Holds and guides 80 nails for an air nailer. Positions (back, up) are from its front bolt, along and square to the magazine.
- Nails: 50 to 90 mm, 7 mm heads, taped 3.3 mm shanks, leaning 32° from square to the magazine. Loaded in strips of 40 from above.
- Nose: a tongue 25.6 mm wide, from −12 to 11.7 high, enters the front; M6 bolt each side at (0, 0). The nail channel's axis passes 9 mm ahead, measured square to the nails (10.6 mm along the magazine), at the nails' angle. The nose's body is up to 16 mm wide and reaches 12 mm behind that axis, also square to the nails.
- Pusher: 2 mm sheet, 386 mm travel, with a thumb piece outside, 8.5 mm left of centre.
- Feed-spring anchor: M4 at (18, 2) in the left wall. Its 8 mm head goes in through the right wall, whose hole then holds the pusher's rubber cushion.
- Nail rail: a 3 mm steel liner under the roof at the front; M3 from above, 45 mm back.
- Bracket on the right side: M5 at (218, −1) and (285, −1).
- Latch: M4 at (490, 0.5); M3 stop screw at (496.3, 9).
- Someone may lift the tool by the rear end: 90 N.
- 4,000 a year, outdoors.

The section is the same all along, so it is an extrusion: 6063-T6 with 2 mm walls, sawn, milled and anodised.

It has three rooms one above another. At the top the heads hang in a T-slot, 8 mm wide over a 4 mm gap, which passes the taped shanks. In the middle a box, 26 mm wide inside, takes the nose's tongue, the pusher and its spring. Below, a thin web guides the points of nails over 60 mm. From ledge to floor is 77 mm, or 77 / cos 32° = 90.8 mm along a nail, so the longest hangs free.

The roof is cut away from about 180 to 403 mm back, room for a 156 mm strip. A 2.5 mm slit, sawn from the rear, lets the pusher's upright out. Three long windows show nails of about 70 mm and longer.

Lifted at the rear, the box alone would see about 90 × 218 / 1,870 = 10 MPa if it were closed, so it can afford these openings.

The part in FreeCAD (millimetres):

```python
"""Magazine."""

import FreeCAD as App
import Part
from FreeCAD import Vector
from math import cos, radians, sin, tan

NOSE_REAR = 12
MAG_ANGLE = 32
MAG_X = 9
MAG_FRONT, MAG_END, MAG_WALL, MAG_W, WEB_W, SPINE_W = 0.5, 503, 2, 15, 4, 6
MAG_BOTTOM, WEB_TOP, BOX_BOTTOM, BOX_TOP, LEDGE, MAG_TOP = -47.5, -19, -15, 14, 31.5, 41
WINDOWS, WINDOW_L, WINDOW_H, WINDOW_V = [90 + 136.5 * k for k in range(3)], 112, 12, -30
LOADING, LOADING_V = (180, 403), 33.5
FUNNEL_U, FUNNEL_D, FUNNEL_NECK, FUNNEL_V = 181.3, 7.6, 4, 38.9  # a lead-in for the heads under the roof's edge
BRACKET_BOLTS = [(218, -1), (285, -1)]
ANCHOR, LATCH_PIVOT, LATCH_STOP = (18, 2), (490, 0.5), (496.3, 9)
RAIL_BOLT = 45
ACCESS = 8.5
TRACK_W, TRACK, TRACK_START, SAW_D = -8.5, 2.5, 22, 100  # the slit for the pusher's upright


def outline(*corners):
    """A face in the XZ plane from (x, z) or (x, z, radius) corners."""
    points = [Vector(c[0], 0, c[1]) for c in corners]
    edges, bends = [], []
    for i, corner in enumerate(corners):
        point = points[i]
        back = (points[i - 1] - point).normalize()
        ahead = (points[(i + 1) % len(points)] - point).normalize()
        radius = corner[2] if len(corner) > 2 else 0
        half = back.getAngle(ahead) / 2
        reach = radius / tan(half)
        middle = point + (back + ahead).normalize() * (radius / sin(half) - radius)
        bends.append((point + back * reach, middle, point + ahead * reach, radius))
    for i, (first, middle, last, radius) in enumerate(bends):
        edges.append(Part.LineSegment(bends[i - 1][2], first).toShape())
        if radius:
            edges.append(Part.Arc(first, middle, last).toShape())
    return Part.Face(Part.Wire(edges))


def slot(u, v, length, height):
    """A face in the XZ plane with round ends, centred on (u, v)."""
    r, s = height / 2, (length - height) / 2
    a, b = Vector(u - s, 0, v - r), Vector(u + s, 0, v - r)
    c, d = Vector(u + s, 0, v + r), Vector(u - s, 0, v + r)
    return Part.Face(Part.Wire([
        Part.LineSegment(a, b).toShape(),
        Part.Arc(b, Vector(u + s + r, 0, v), c).toShape(),
        Part.LineSegment(c, d).toShape(),
        Part.Arc(d, Vector(u - s - r, 0, v), a).toShape(),
    ]))


def slab(face, y, depth):
    """The face extruded along +Y from y."""
    return face.translated(Vector(0, y, 0)).extrude(Vector(0, depth, 0))


def pin(at, d, y, depth):
    """A cylinder along +Y from y."""
    return Part.makeCylinder(d / 2, depth, Vector(at[0], y, at[1]), Vector(0, 1, 0))


def along(x, v):
    """How far back, at the height v, a line parallel to the nails lies that runs x behind the nail channel's axis."""
    return (x - MAG_X) / cos(radians(MAG_ANGLE)) + v * tan(radians(MAG_ANGLE))


def magazine_section():
    """A thin web for the shanks, a box for the pusher, and a spine in which the heads hang."""
    slot_w, inner = WEB_W - MAG_WALL, MAG_W - MAG_WALL
    outer = [(WEB_W, MAG_BOTTOM, 1.5), (WEB_W, WEB_TOP, 1), (MAG_W, BOX_BOTTOM, 2.5), (MAG_W, BOX_TOP, 1.5), (WEB_W, BOX_TOP, 0.5), (WEB_W, LEDGE - 3.5, 1), (SPINE_W, LEDGE - 1.5, 1), (SPINE_W, MAG_TOP, 1)]
    void = [(slot_w, MAG_BOTTOM + MAG_WALL, 0.5), (slot_w, WEB_TOP + 1.4, 1), (inner, BOX_BOTTOM + 1.4, 0.5), (inner, BOX_TOP - MAG_WALL, 0.5), (slot_w, BOX_TOP - MAG_WALL, 1), (slot_w, LEDGE, 0.5), (SPINE_W - MAG_WALL, LEDGE, 0.5), (SPINE_W - MAG_WALL, MAG_TOP - MAG_WALL, 0.4)]
    return [outline(*half, *[(-w, v, r) for w, v, r in half[::-1]]) for half in (outer, void)]


MAG_CUTS = [  # loading notch, front corner and rear corner of the web
    [(LOADING[0] - 6, MAG_TOP + 9), (LOADING[0] + 3, LOADING_V, 6), (LOADING[1] - 1, LOADING_V, 6), (LOADING[1] + 4, MAG_TOP + 9)],
    [(-54, -10.5), (-6, -40.5, 6), (-6, MAG_BOTTOM - 9), (-54, MAG_BOTTOM - 9)],
    [(452, MAG_BOTTOM - 9), (453, -42, 6), (495, WEB_TOP - 0.5, 6), (MAG_END + 9, WEB_TOP - 0.5), (MAG_END + 9, MAG_BOTTOM - 9)]]
MAG_HOLES = [((0, 0), 6.6), (LATCH_PIVOT, 4.2), (LATCH_STOP, 3.2), *[(at, 5.5) for at in BRACKET_BOLTS]]
NEAR_HOLES = [(ANCHOR, 4.2), *[(at, 11) for at in BRACKET_BOLTS]]
MOUTH, SAW_V = 16.6, BOX_TOP - MAG_WALL - 0.5 + SAW_D / 2


def ahead_of(x):
    return outline((-90, -60), (along(x, -60), -60), (along(x, 60), 60), (-90, 60))


outer, void = [
    face.rotated(Vector(0, 0, 0), Vector(0, 0, 1), 90)
    .translated(Vector(-60, 0, 0))
    .extrude(Vector(MAG_END + 60, 0, 0))
    for face in magazine_section()
]
body = outer.cut(void)

body = body.cut(slab(ahead_of(MAG_FRONT), -20, 40))
body = body.cut(slab(ahead_of(NOSE_REAR), -MOUTH / 2, MOUTH))

for corners in MAG_CUTS:
    body = body.cut(slab(outline(*corners), -20, 40))
for u in WINDOWS:
    body = body.cut(slab(slot(u, WINDOW_V, WINDOW_L, WINDOW_H), -20, 40))
for at, d in MAG_HOLES:
    body = body.cut(pin(at, d, -20, 40))
for at, d in NEAR_HOLES:
    body = body.cut(pin(at, d, -MAG_W, MAG_WALL))

# the pusher's track, as the saw leaves it
track = slot(MAG_END, SAW_V, 2 * (MAG_END - TRACK_START - 7) + SAW_D, SAW_D)
body = body.cut(slab(track, TRACK_W - TRACK / 2, TRACK))

body = body.cut(pin(ANCHOR, ACCESS, MAG_W - MAG_WALL, 2 * MAG_WALL))

body = body.cut(
    Part.makeCone(FUNNEL_D / 2, FUNNEL_NECK / 2, (FUNNEL_D - FUNNEL_NECK) / 2, Vector(FUNNEL_U, 0, FUNNEL_V))
)

body = body.cut(Part.makeCylinder(1.6, 2 * MAG_WALL, Vector(RAIL_BOLT, 0, MAG_TOP - MAG_WALL)))

result = body.removeSplitter()
Part.show(result)
```
